Under a robot arm's plastic covers, this panel stands on four posts and carries the arm's conduit, sockets, a button and a lamp, while the covers are screwed down on it. From the elbow axis: posts with M4 threads at (±43, -100) and (±42, 17); a conduit flange at the axis with a 44 mm pilot and four M4 threads on 60 mm; M4 cover screws at (±46, -34), (±46, -6) and (±42, -126); M10 air fittings at (±11, -121), M12 ones at (±11, -102); a 25-pole D-sub socket at (0, -82); a 12 mm button and lamp at (±14, -62); below, a harness bracket on M3 screws at (±6, 27.5) and an earth screw M4 at (-42, -66). The covers leave ±54 mm of width, hands lean on them, and 400 panels are needed a year.

Nearly all of this part is holes at given places in one plane, which suits a flat sheet cut by laser. Only the threads are drilled and tapped afterwards, in a jig.

The cover screws need threads in the panel itself, as nobody can hold nuts under a closed cover. Sheet of 4 mm gives an M4 screw nearly six turns. The material is 5052-H32 aluminium, which keeps weight off the moving arm and also takes the earth screw.

The outline is a 52 mm radius round the elbow that runs straight forward to y -138, 2 mm inside the covers' room and 12 mm past the foremost screws. The conduit flange's pilot has 0.1 mm of play all round in a 44.2 mm hole, so the pilot takes the conduit's side pull and not the four screws.

CAD program (build123d, mm):

```python
"""Top panel."""

import math
from dataclasses import dataclass
from build123d import *

UP = (0, 0, 1)
PITCH = {3: 0.5, 4: 0.7, 5: 0.8, 6: 1.0, 10: 1.0, 12: 1.0, 16: 1.0, 36: 1.5}  # ISO metric: coarse to M6, fine above
CLEARANCE = {3: 3.4, 4: 4.5, 5: 5.5, 6: 6.6}
DRILL_POINT = 140


@dataclass
class Holes:
    """Like holes: their mouths, the way out of them, diameter and depth. kind: drilled, tapped, reamed, bored (a fit) or milled."""
    at: list
    out: tuple
    d: float
    depth: float
    kind: str = "drilled"
    through: bool = True
    counterbore: tuple = None
    countersink: float = 0

    @property
    def core(self):
        return round(self.d - PITCH[self.d], 2) if self.kind == "tapped" else self.d

    @property
    def drilled_depth(self):
        return self.depth + (1.5 * PITCH[self.d] + 0.1 if self.kind == "tapped" and not self.through else 0)


def tapped(at, out, d, depth, through=False):
    return Holes(at, out, d, depth, "tapped", through)


def clear(at, out, d, depth, **more):
    return Holes(at, out, CLEARANCE[d], depth, **more)


def ring(circle, count, z=0, start=0, y=0):
    turns = [math.radians(start + 360 * k / count) for k in range(count)]
    return [(circle / 2 * math.cos(a), y + circle / 2 * math.sin(a), z) for a in turns]


def both(*points):
    return [(side * x, y, z) for x, y, z in points for side in (1, -1)]


def level(points, z):
    return [(x, y, z) for x, y, _ in points]


def tan(degrees):
    return math.tan(math.radians(degrees))


HARNESS_BORE = 29
BRACKET_T = 2
BRACKET_SCREWS = clear([(-13, k * 6, BRACKET_T) for k in (1, -1)], UP, 3, BRACKET_T)
DSUB_CUT = (42.4, 11.4)
DSUB_PITCH = 47
DSUB_SLANT = 10
AIR_THREAD, PANEL_PLAY = {4: 10, 6: 12}, 0.4


def fitting_holes(at, out, thread, depth):
    return Holes(at, out, thread + PANEL_PLAY, depth)


COVER_H = 153
TOP_PANEL_T = 4
TOP_PANEL_HALF = 52
TOP_PANEL_FRONT = -138
POSTS = both((43, -100, 0), (42, 17, 0))
ARM_AIR_AT = {4: both((11, -121, 0)), 6: both((11, -102, 0))}
ARM_DSUB_Y, BUTTON_AT, PANEL_EARTH_AT = -82, both((14, -62, 0)), (-42, -66, TOP_PANEL_T)
CONDUIT_PILOT = 44
FRONT_COVER_SCREWS, REAR_COVER_SCREWS = both((46, -34, COVER_H), (42, -126, COVER_H)), both((46, -6, COVER_H))
TOP_PANEL_HOLES = dict(
    posts=clear(level(POSTS, TOP_PANEL_T), UP, 4, TOP_PANEL_T),
    flange=clear(ring(60, 4, TOP_PANEL_T, 45), UP, 4, TOP_PANEL_T),
    covers=tapped(level(FRONT_COVER_SCREWS + REAR_COVER_SCREWS, TOP_PANEL_T), UP, 4, TOP_PANEL_T, True),
    air4=fitting_holes(level(ARM_AIR_AT[4], TOP_PANEL_T), UP, AIR_THREAD[4], TOP_PANEL_T),
    air6=fitting_holes(level(ARM_AIR_AT[6], TOP_PANEL_T), UP, AIR_THREAD[6], TOP_PANEL_T),
    buttons=fitting_holes(level(BUTTON_AT, TOP_PANEL_T), UP, 12, TOP_PANEL_T),
    bracket=tapped([(y, HARNESS_BORE / 2 - x, TOP_PANEL_T) for x, y, _ in BRACKET_SCREWS.at], UP, 3, TOP_PANEL_T, True),
    earth=tapped([PANEL_EARTH_AT], UP, 4, TOP_PANEL_T, True),
    dsub=tapped(both((DSUB_PITCH / 2, ARM_DSUB_Y, TOP_PANEL_T)), UP, 3, TOP_PANEL_T, True))


def revolved(profile):
    """The solid of a profile of (radius, height) about z."""
    with BuildPart(mode=Mode.PRIVATE) as solid:
        with BuildSketch(Plane.XZ):
            Polygon(*profile, align=None)
        revolve(axis=Axis.Z)
    return solid.part


def hole_profile(h):
    r = h.d / 2
    if h.counterbore:
        mouth = [(h.counterbore[0] / 2, 0), (h.counterbore[0] / 2, -h.counterbore[1]), (r, -h.counterbore[1])]
    elif h.countersink:
        mouth = [(h.countersink / 2, 0), (r, r - h.countersink / 2)]
    else:
        mouth = [(r, 0)]
    if h.through or h.kind in ("bored", "milled"):
        depth = h.depth + 0.2 * h.through
        end = [(r, -depth), (0, -depth)]
    else:
        step = [(r, -h.depth)] if h.kind == "tapped" else []
        end = [*step, (h.core / 2, -h.drilled_depth), (0, -h.drilled_depth - h.core / 2 / tan(DRILL_POINT / 2))]
    return [(0, 0.2), (mouth[0][0], 0.2), *mouth, *end]


def drill(*patterns):
    """Takes these holes out of the piece that is being built."""
    for h in patterns:
        tool = revolved(hole_profile(h))
        with Locations(*[Location(Plane(p, z_dir=h.out)) for p in h.at]):
            add(tool, mode=Mode.SUBTRACT)


def prism(sketch, low, high, plane=Plane.XY, mode=Mode.ADD, taper=0):
    """Extrudes a sketch from one height over a plane to another."""
    return extrude(plane.offset(low) * sketch, high - low, dir=plane.z_dir, mode=mode, taper=taper)


def oblong(x0, x1, y0, y1, r=0):
    with BuildSketch(mode=Mode.PRIVATE) as s:
        with Locations(((x0 + x1) / 2, (y0 + y1) / 2)):
            RectangleRounded(x1 - x0, y1 - y0, r) if r else Rectangle(x1 - x0, y1 - y0)
    return s.sketch


def dsub_outline(size=DSUB_CUT, r=2):
    with BuildSketch(mode=Mode.PRIVATE) as s:
        Trapezoid(*size, 90 - DSUB_SLANT)
        fillet(s.vertices(), r)
    return s.sketch


def top_panel_outline():
    with BuildSketch(mode=Mode.PRIVATE) as s:
        Circle(TOP_PANEL_HALF)
        add(oblong(-TOP_PANEL_HALF, TOP_PANEL_HALF, TOP_PANEL_FRONT, 0))
        fillet(s.vertices().group_by(Axis.Y)[0], 8)
        Circle(CONDUIT_PILOT / 2 + 0.1, mode=Mode.SUBTRACT)
        with Locations((0, ARM_DSUB_Y)):
            add(dsub_outline(), mode=Mode.SUBTRACT)
    return s.sketch


with BuildPart() as panel:
    prism(top_panel_outline(), 0, TOP_PANEL_T)
    drill(*TOP_PANEL_HOLES.values())

result = panel.part
```
